- The deck of a floating pool robot; it covers wiring and floats.
- Datum: keel z = 0, centre plane x = 0, bow −y; mm. Deck at z 218.
- Frame: its rim falls from z 158.5 at the bow to 131.5 astern. Screw bosses at z 196: (±139, −100), (±139, 8), (±139, 116), (±70, −166), for 2.9 x 9.5 screws.
- A basket lifts out: x ±126, y −148 to 137, with a roller reaching x 130.5 and y −155.
- Cover: 291 x 321 x 3, centred at y −11, flush. Hinge axis y 154, z 222; lugs 4 wide at x ±98; pins 3 x 12. Magnets 6 x 2 at (±42, −166).
- Electronics turret: 80 x 34 at y 188.
- Bow panel: x ±135, z up to 208; two lugs, their tops at z 188.5, with 2.9 x 13 screws from below at (±40, −230). It may be pushed.
- Two sensors, 16 across behind a 27 face, at (±154.5, −225, 171), aimed 41° outward, 16° up.
- Sun, splashes. 20,000 a year.

So many openings in one curved skin call for injection moulding, and a deck in full sun for ASA. The wall is 2.5 mm, and 3 mm under the cover's ledge.

The basket and its roller set the hatch: 264 x 300 mm clears the roller's end by 1.5 mm and its paddles by 5 mm. Around it a 3 mm rebate takes the cover flush. All eight screws lie under the cover, out of sight. Their cups reach down to the frame and leave 2.5 mm under each head, so 7 mm of each screw enters its boss: 4.7 mm of full thread and the 2.3 mm point.

The rim is cut to the frame's shallow cone and hangs 0.2 mm clear of it. Only the screws centre the shell, with 0.2 mm of play round them in their 3.3 mm holes. A land behind each end of the bow panel takes a push on it. Each corner sensor gets a thickened pod and an oval hole, because the slide leaves straight ahead while the sensor points aside. Two forks carry the hinge pins, and a finger pocket lies ahead of the cover.

CAD program (CadQuery, mm):

```python
"""Top shell."""

import math
import cadquery as cq

SIDES = (1, -1)  # port, starboard
WALL, LEDGE_T = 2.5, 3  # of the shell; of the cover's ledge and the finger pocket
DRAFT = 1
COVE, RIB_COVE = 1.25, 0.7  # radii of the inside corners between walls, and at the roots of ribs and bosses
WAIST_Z = 123
CREASE = [(0, -262, 156), (52, -261, 156), (92, -255, 156), (117, -249, 156), (132, -243, 155), (147, -237, 148), (165, -226, 137), (174, -210, 135), (182, -181, 135), (191, -141, 134), (199, -70, 133),
          (202, 40, 131), (203, 150, 130), (203, 206, 129), (197, 238, 129), (179, 246, 129), (162, 246, 129), (150, 246, 129), (135, 246, 129), (70, 246, 129), (0, 246, 129)]
RIM_H, SHADOW_GAP = 2.5, 0.2
RIM_CONE = (0.8, 146)  # the rims of frame and shell lie on a shallow cone, a gap apart: its inner ring's scale and height
DECK_Z = 218  # the deck's shape
DECK_LINES = [
    (176, [(0, -261), (51, -259), (90, -252), (114, -246), (129, -240), (143, -233), (160, -221), (170, -205), (179, -178), (188, -139), (196, -69), (199, 40), (200, 149), (199, 204), (193, 234), (176, 242), (159, 242), (147, 242), (132, 242), (69, 242), (0, 242)]),
    (206, [(0, -259), (50, -256), (87, -247), (109, -238), (122, -231), (135, -223), (151, -211), (162, -196), (172, -172), (183, -136), (191, -68), (194, 40), (195, 148), (194, 201), (187, 230), (172, 237), (155, 237), (144, 237), (129, 237), (68, 237), (0, 237)]),
    (216, [(0, -246), (48, -242), (82, -232), (103, -222), (116, -215), (129, -208), (144, -198), (154, -185), (163, -164), (171, -131), (177, -66), (181, 39), (182, 144), (181, 195), (175, 221), (162, 227), (146, 227), (136, 227), (122, 227), (65, 227), (0, 227)]),
    (DECK_Z, [(0, -200), (45, -200), (77, -197), (97, -193), (110, -189), (122, -185), (137, -181), (148, -173), (153, -155), (155, -125), (157, -62), (158, 38), (158, 136), (158, 184), (154, 207), (144, 212), (131, 212), (122, 212), (110, 212), (60, 212), (0, 212)])]
PILOT = 2.3
CLEAR = 3.3
BOSS = 6.6
SEAT = 2.5  # plastic under a screw's head in a well
ROOF_Z = 196  # top of the frame's screw bosses, on which the cups stand
COVER_X, COVER_FRONT, COVER_REAR, COVER_R, COVER_T, REBATE_R = 146, -172, 150, 20, 3, 0.5
HATCH_X, HATCH_FRONT, HATCH_REAR = 132, -160, 140
SHELL_SCREWS = [(side * x, y) for side in SIDES for x, y in ((139, -100), (139, 8), (139, 116), (70, -166))]
CUP_D, CUP_BORE = 11, 7.2
GRIP_W, GRIP_FRONT, GRIP_Z = 50, -192, 205  # finger pocket ahead of the cover
HINGE_X = 98
HINGE_Y = 154
HINGE_Z = 222
HINGE_R = 4
HINGE_T = 4
HINGE_PIN = (3, 12)
MAGNETS, MAGNET_D, MAGNET_H = [(side * 42, -166) for side in SIDES], 6, 2
FASCIA_LINE = [(110, 150), (125, 161), (134, 172), (135, 186), (128, 196), (110, 201), (60, 206), (0, 208)]  # as x and z
FASCIA_SCREWS, FASCIA_LUG_Z = [(side * 40, -230) for side in SIDES], 186
LAND_X, LAND_BACK, LAND_Z, LAND_T, LAND_GAP = (129.5, 138), -225, (172, 200), 2, 0.1  # a land of the shell behind each end of the fascia, which takes a push on it
SENSOR_D = 16
CORNER_SENSOR = ((154.5, -225, 171), 41, 16)  # place, degrees outward, degrees upward
POD_D = 31
BOX_Y = 188
TURRET = (80, 34, 9)


def level(z, line):
    return [cq.Vector(x, y, z) for x, y in line]


def whole(half):
    """A ring from its port half."""
    return [*half, *(cq.Vector(-p.x, p.y, p.z) for p in half[-2:0:-1])]


def steered(poles, degree, u):
    """The point at u on the B-spline that the poles steer, with knots a unit apart; it starts on the first and ends on the last."""
    spans = len(poles) - degree
    knots = [0] * degree + list(range(spans + 1)) + [spans] * degree
    first = min(int(u), spans - 1)
    points = list(poles[first:first + degree + 1])
    for r in range(1, degree + 1):
        for j in range(degree, r - 1, -1):
            low, high = knots[first + j], knots[first + j + degree - r + 1]
            share = (u - low) / (high - low)
            points[j] = points[j - 1] * (1 - share) + points[j] * share
    return points[degree]


def faired(rings, count):
    """Rings at even steps on the smooth skin that the given ones steer; it starts on the first and ends on the last."""
    degree = min(3, len(rings) - 1)
    spans = len(rings) - degree
    tracks = list(zip(*rings))

    def ring_at(share):
        return [steered(track, degree, share * spans) for track in tracks]

    fine = [ring_at(k / 40) for k in range(41)]
    run = [0]
    for a, b in zip(fine, fine[1:]):
        run.append(run[-1] + sum((q - p).Length for p, q in zip(a, b)))
    spots = [(min(sum(r <= s for r in run), 40) - 1, s) for s in (run[-1] * k / (count - 1) for k in range(count))]
    return [ring_at((i + (s - run[i]) / (run[i + 1] - run[i])) / 40) for i, s in spots]


def finer(ring):
    """The same line, steered by twice as many corners."""
    return [q for a, b, c in zip(ring[-1:] + ring, ring, ring[1:] + ring) for q in ((a + b * 6 + c) / 8, (b + c) / 2)]


def inset(rings, depth):
    """The rings of a skin that lies depth further in. The corners of the first and last ring keep their height."""
    rings, moved = [finer(ring) for ring in rings], []
    for k, ring in enumerate(rings):
        under, over, n = rings[max(k - 1, 0)], rings[min(k + 1, len(rings) - 1)], len(ring)
        moved.append([])
        for i, p in enumerate(ring):
            out = (ring[(i + 1) % n] - ring[i - 1]).cross(over[i] - under[i]).normalized()
            way = cq.Vector(out.x, out.y, 0) if k in (0, len(rings) - 1) else out
            moved[-1].append(p - way * depth)
    return moved


def raised(ring, by):
    return [p + cq.Vector(0, 0, by) for p in ring]


def laid_at(z, ring, size=1):
    return [cq.Vector(p.x * size, p.y * size, z) for p in ring]


def closed(ring):
    """The line that a ring steers. It starts near the ring's end, out of sight."""
    ring = ring[-len(ring) // 9:] + ring[:-len(ring) // 9]
    points = [(a + b * 4 + c) / 6 for a, b, c in zip(ring, ring[1:] + ring, ring[2:] + ring)]
    way = (ring[2] - ring[0]) / 2
    line = cq.Edge.makeSpline([*points, points[0]], tangents=[way, way], parameters=[float(k) for k in range(len(ring) + 1)], scale=False)
    return cq.Wire.assembleEdges([line])


def skinned(*runs):
    """A solid lofted through runs of rings, with a crease where two runs meet."""
    sides = []
    for run in runs:
        loft = cq.Solid.makeLoft([closed(ring) for ring in run])
        # an end face has a single edge, a side has its seam too
        sides.extend(face for face in loft.Faces() if len(face.Edges()) > 1)
    ends = [cq.Face.makeFromWires(closed(ring)) for ring in (runs[0][0], runs[-1][-1])]
    return cq.Solid.makeSolid(cq.Shell.makeShell([ends[0], *sides, ends[1]])).fix()


def deck_rings(depth=0):
    """The top shell's rings from its rim to the deck."""
    rim = raised([cq.Vector(*p) for p in CREASE], RIM_H + SHADOW_GAP)
    rings = inset(faired([whole(ring) for ring in (rim, *(level(*line) for line in DECK_LINES))], 13), depth)
    rings[-1] = raised(rings[-1], -depth)
    return rings


def deck_body(depth=0):
    """The top shell as if it were solid, or what lies depth inside its skin."""
    rings = deck_rings(depth)
    return skinned([laid_at(WAIST_Z - 10, rings[0]), rings[0]], rings)


def deck_skin():
    """The top shell's wall; its rim follows the frame's cone."""
    outer, inner = deck_rings(), deck_rings(WALL)
    slopes = [q - p for p, q in zip(outer[0], laid_at(RIM_CONE[1] + SHADOW_GAP, outer[0], RIM_CONE[0]))]
    rim = [p + slope * (WALL / math.hypot(slope.x, slope.y)) for p, slope in zip(outer[0], slopes)]
    return skinned([*inner[:0:-1], rim], [rim, outer[0]], outer)


def tan(degrees):
    return math.tan(math.radians(degrees))


def peg(start, end, d, draft=DRAFT):
    """A round boss or hole, d across at its start, that narrows by the draft toward its end."""
    start = cq.Vector(start)
    way = cq.Vector(end) - start
    if draft:
        return cq.Solid.makeCone(d / 2, d / 2 - way.Length * tan(draft), way.Length, start, way)
    return cq.Solid.makeCylinder(d / 2, way.Length, start, way)


def pegs(spots, z0, z1, d, draft=DRAFT):
    """The same, upright, at each spot."""
    return cq.Workplane().newObject([peg((x, y, z0), (x, y, z1), d, draft) for x, y in spots])


def block(xs, ys, r, z0, z1, draft=DRAFT):
    """A drafted block between those x and y, with corners of radius r, from z0 down to z1."""
    outline = cq.Sketch().rect(abs(xs[1] - xs[0]), abs(ys[1] - ys[0]))
    if r:
        outline = outline.vertices().fillet(r)
    return (
        cq.Workplane()
        .placeSketch(outline)
        .extrude(z0 - z1, taper=draft)
        .rotate((0, 0, 0), (1, 0, 0), 180)
        .translate((sum(xs) / 2, sum(ys) / 2, z0))
    )


def span(half, middle=0):
    return middle - half, middle + half


def facing(spot, outward, upward, side=1):
    """The plane in which a sensor's face lies."""
    a, b = math.radians(outward), math.radians(upward)
    return cq.Plane(
        origin=(side * spot[0], *spot[1:]),
        xDir=(math.cos(a), side * math.sin(a), 0),
        normal=(side * math.sin(a) * math.cos(b), -math.cos(a) * math.cos(b), math.sin(b)),
    )


def fascia_prism():
    """The fascia's outline, drawn aft through the bow with draft."""
    def outline(y, less):
        half = [cq.Vector(x * (1 - less / 135), y, 180 + (z - 180) * (1 - less / 24)) for x, z in FASCIA_LINE]
        line = [*half, *(cq.Vector(-p.x, p.y, p.z) for p in half[-2::-1])]
        return cq.Wire.assembleEdges([cq.Edge.makeSpline(line), cq.Edge.makeLine(line[-1], line[0])])
    return cq.Workplane(obj=cq.Solid.makeLoft([outline(-275, -0.7), outline(-215, 0.5)], True))


def behind_fascia_ends():
    """The room in which the shell's two lands lie; the fascia's notch stops at it."""
    inside = deck_body(WALL + LAND_GAP)
    return cq.Workplane().newObject([
        block((side * (LAND_X[0] - 2), side * (LAND_X[1] + 2)), (-250, -210), 0, *span(21, 180)[::-1], 0).intersect(inside).val()
        for side in SIDES
    ])


def recesses(grow=0):
    """The cover's rebate and the finger pocket ahead of it."""
    rebate = block(span(COVER_X + grow), (COVER_FRONT - grow, COVER_REAR + grow), COVER_R + grow, DECK_Z + 1, DECK_Z - COVER_T - grow, 2)
    pocket = block(span(GRIP_W / 2 + grow), (GRIP_FRONT - grow, HATCH_FRONT - 3 + grow), 8 + grow, DECK_Z + 1, GRIP_Z - grow, 5)
    return rebate.faces("<Z").edges().fillet(REBATE_R).union(pocket.faces("<Z").edges().fillet(COVE + grow))


def sensor_hole(plane, wall):
    """An oval that a core draws out ahead, wide enough for the slanted sensor to pass a wall that thick."""
    reach = wall / 2 / plane.zDir.y
    x, y = plane.xDir.y * reach, plane.yDir.y * reach
    d = SENSOR_D + 0.4
    oval = cq.Workplane(plane).center(x, y).slot2D(2 * math.hypot(x, y) + d, d, math.degrees(math.atan2(y, x))).val()
    return cq.Solid.extrudeLinear(oval, [], cq.Vector(0, 14, 0)).translate(cq.Vector(0, -2, 0))


def make_top_shell():
    rebate_z, corners = DECK_Z - COVER_T, [facing(*CORNER_SENSOR, side) for side in SIDES]
    mid_wall, land_face = deck_body(WALL / 2), deck_body(WALL + LAND_T)

    shell = cq.Workplane(obj=deck_skin()).union(recesses(LEDGE_T).intersect(mid_wall))
    # the line where the ledge and the pocket meet the deck's underside
    ledge_root = cq.selectors.BoxSelector(
        (-COVER_X - LEDGE_T - 1, GRIP_FRONT - LEDGE_T - 1, rebate_z),
        (COVER_X + LEDGE_T + 1, COVER_REAR + LEDGE_T + 1, DECK_Z),
        boundingbox=True,
    )
    shell = shell.edges(ledge_root).fillet(COVE)

    # the screws' cups, with coves at their roots
    shell = shell.union(pegs(SHELL_SCREWS, rebate_z, ROOF_Z, CUP_D))
    shell = (
        shell.edges("%CIRCLE")
        .filter(lambda e: abs(e.Center().z - (rebate_z - LEDGE_T)) < 0.01 and e.radius() < CUP_D / 2)
        .fillet(RIB_COVE)
    )

    # the corner sensors' pods and the lands behind the fascia
    for side, plane in zip(SIDES, corners):
        pod = cq.Workplane(obj=peg(plane.origin, plane.origin - plane.zDir * 10, POD_D, -48)).cut(mid_wall)
        land = block([side * x for x in LAND_X], (-250, LAND_BACK), 0, *LAND_Z[::-1]).intersect(mid_wall).cut(land_face)
        shell = shell.union(pod).union(land)

    shell = shell.cut(recesses()).cut(fascia_prism().cut(behind_fascia_ends()))
    for plane in corners:
        shell = shell.cut(sensor_hole(plane, WALL + 1.8))
    for boss in pegs(FASCIA_SCREWS, FASCIA_LUG_Z + WALL, DECK_Z, BOSS - 0.4, -0.5).vals():
        shell = shell.union(cq.Workplane(obj=boss).intersect(mid_wall))

    # the basket's hatch, and the hole through which the box's turret shows
    shell = shell.cut(block(span(HATCH_X), (HATCH_FRONT, HATCH_REAR), 10, rebate_z + 1, rebate_z - LEDGE_T - 1, 0))
    shell = shell.cut(block(span(TURRET[0] / 2 + 0.5), span(TURRET[1] / 2 + 0.5, BOX_Y), TURRET[2] + 0.5, DECK_Z + 1, rebate_z - 1, 0))

    shell = (
        shell.cut(pegs(SHELL_SCREWS, rebate_z, ROOF_Z + SEAT, CUP_BORE))
        .cut(pegs(MAGNETS, rebate_z, rebate_z - MAGNET_H, MAGNET_D + 0.1, 0))
        .cut(pegs(SHELL_SCREWS, ROOF_Z, rebate_z, CLEAR, 0))
        .cut(pegs(FASCIA_SCREWS, FASCIA_LUG_Z + WALL, rebate_z - WALL, PILOT + 0.05, 0.5))
    )

    # a fork for each of the cover's hinges
    fork = (
        cq.Workplane("YZ", origin=(HINGE_X, 0, 0))
        .polyline([
            (HINGE_Y - HINGE_R + 0.2, DECK_Z - 1),
            (HINGE_Y + HINGE_R, DECK_Z - 1),
            (HINGE_Y + HINGE_R - 0.5, HINGE_Z + 0.5),
            (HINGE_Y - HINGE_R + 0.5, HINGE_Z + 0.5),
        ])
        .close()
        .extrude(HINGE_PIN[1] / 2, both=True)
        .moveTo(HINGE_Y, HINGE_Z)
        .circle(HINGE_R - 0.4)
        .extrude(HINGE_PIN[1] / 2, both=True)
        .cut(block(span(HINGE_T / 2 + 0.3, HINGE_X), span(9, HINGE_Y), 0, DECK_Z + 9, DECK_Z - 2, 0.5))
        .cut(peg((HINGE_X - 9, HINGE_Y, HINGE_Z), (HINGE_X + 9, HINGE_Y, HINGE_Z), HINGE_PIN[0] - 0.05, 0))
    )
    return shell.union(fork.mirror("YZ", union=True))


result = make_top_shell()
```
